Two of these cross the underside of a floor-standing workstation case, front and rear, and join its castors to a thin floor. 2,000 a year.

In mm, from the rail's middle:
- The case floor above is 1.2 steel and can be pierced to suit. Its inside is reachable.
- Two swivel castors, centred 167 to each side: plate 46 x 46 x 2, holes 36 square for M4, 52 high.
- The side panels' outer faces are 190 to each side. The panels should stand on the rail.
- Each castor carries up to 240 N. A wheel that strikes a door sill brings 250 N level, fore or aft, at floor height.
- The case is lifted by these rails, so hands grip them.

Flat bar does this with a saw, a drill and a tap. I take 6061-T6 aluminium, 46 x 8, as wide as the castor plate, and cut it to 380 so that its ends carry the side panels.

The knock sets the fixing. With the rail, the wheel's foot is 60 below the case floor, so 250 N makes 15,000 N mm. One row of screws down the middle would have 23 to the rail's edge and pull with 652 N. Two rows, 26 apart, put the far one 36 from the edge, which brings it to 417 N. So there are eight M4 holes in two rows.

The thickness follows from M4 x 8 screws. From above they enter by 6.8, and some lie over a castor plate. A 6 mm bar would let them foul it; 8 mm does not. The castor screws get 6 of thread.

The bar's 0.5 corners and a 0.3 chamfer on the sawn ends suit the hands. Anodised.

CAD program (FreeCAD, mm):

```python
"""Castor rail. The origin is the middle of its top face, which lies against the case floor."""

import FreeCAD as App
import Part
from FreeCAD import Vector

WIDTH = 380
EDGE_BREAK = 0.3  # on the sawn ends
RAIL_L = WIDTH
RAIL_W = 46
RAIL_T = 8
RAIL_R = 0.5
RAIL_HOLES = [(x, y) for x in (-160, -25, 25, 160) for y in (-13, 13)]  # two rows, against a castor's knock on a sill
CASTOR_X = 167
CASTOR_HOLES = 36

rail = Part.makeBox(RAIL_L, RAIL_W, RAIL_T, Vector(-RAIL_L / 2, -RAIL_W / 2, -RAIL_T))
long_edges = [e for e in rail.Edges if abs(e.CenterOfMass.x) < 1]
rail = rail.makeFillet(RAIL_R, long_edges)
end_edges = [e for e in rail.Edges if abs(e.CenterOfMass.x) > RAIL_L / 2 - 0.01]
rail = rail.makeChamfer(EDGE_BREAK, end_edges)

castor_holes = [
    (x + dx, dy)
    for x in (-CASTOR_X, CASTOR_X)
    for dx in (-CASTOR_HOLES / 2, CASTOR_HOLES / 2)
    for dy in (-CASTOR_HOLES / 2, CASTOR_HOLES / 2)
]
holes = [
    Part.makeCylinder(2, RAIL_T + 2, Vector(x, y, -RAIL_T - 1))
    for x, y in RAIL_HOLES + castor_holes
]
rail = rail.cut(holes)

result = rail
Part.show(result)
```
